Each slot of a small generator's stator needs insulation between the iron and the copper.

The core is 110 mm long and has 36 slots. Measured from the rotor's axis, the room for winding runs from radius 53, where the slot is 5.3 mm wide, to radius 66.5, where it is 7.6 mm wide with 0.8 mm corners. A flat wedge closes the slot from radius 52 to 53 once the wires are in. Ninety enamelled wires of 0.75 mm go into each slot through its mouth, and bend sideways as they leave the core.

A phase gives about 29 V. The copper may reach 120 °C, and everything is varnished together afterwards. At 36 per machine and 1,500 machines, that makes 54,000 a year.

At 29 V the electrical duty is light. The real job is to keep sharp lamination edges from cutting the enamel while the wires are laid and bent.

Polyester film 0.2 mm thick does this and stands 120 °C. Thicker film would cost copper room: each extra 0.1 mm takes about 3.4 mm² of a slot that already holds 40 mm² of copper in roughly 80 mm².

The liner is a U that follows both flanks and the slot's bottom, and stays open toward the mouth so that the wires can enter. Its legs end at radius 53, under the wedge. It is 116 mm long, so a 3 mm cuff stands out at each end, where the wires turn over the core's edge.

Blanks are cut from the reel with a steel-rule die and creased hot. That tool is cheap and quick enough for 54,000 pieces. The varnish fixes them.

CAD program (OpenSCAD, mm):

```openscad
// Slot liner.

$fn = 96;

CORE_L = 110;
SLOTS = 36;
TOOTH_W = 4;
SLOT_INNER_R = 52;
SLOT_OUTER_R = 66.5;
LINER_T = 0.2;
LINER_CUFF = 3;
SLOT_CORNER = 0.8;
WEDGE_T = 1;

length = CORE_L + 2 * LINER_CUFF;

// A point on the flank of the slot that lies along +x, between teeth of even width.
function slot_side(radius, inset) =
    let (half_pitch = 180 / SLOTS)
    [radius, radius * tan(half_pitch) - (TOOTH_W / 2 + inset) / cos(half_pitch)];

// The points, and back along their mirror image in the x axis.
function mirrored(points) =
    concat(points, [for (i = [len(points) - 1 : -1 : 0]) [points[i][0], -points[i][1]]]);

module slot_section(start, inset = 0) {
    // The corner arcs keep their centre at any inset.
    centre = slot_side(SLOT_OUTER_R - SLOT_CORNER, SLOT_CORNER);
    hull() {
        polygon(mirrored([slot_side(start, inset), centre]));
        for (side = [-1, 1])
            translate([centre[0], side * centre[1]])
                circle(SLOT_CORNER - inset, $fn = 4 * SLOTS); // a vertex where the flank is tangent
    }
}

linear_extrude(length)
    difference() {
        slot_section(SLOT_INNER_R + WEDGE_T);
        slot_section(SLOT_INNER_R, LINER_T);
    }
```
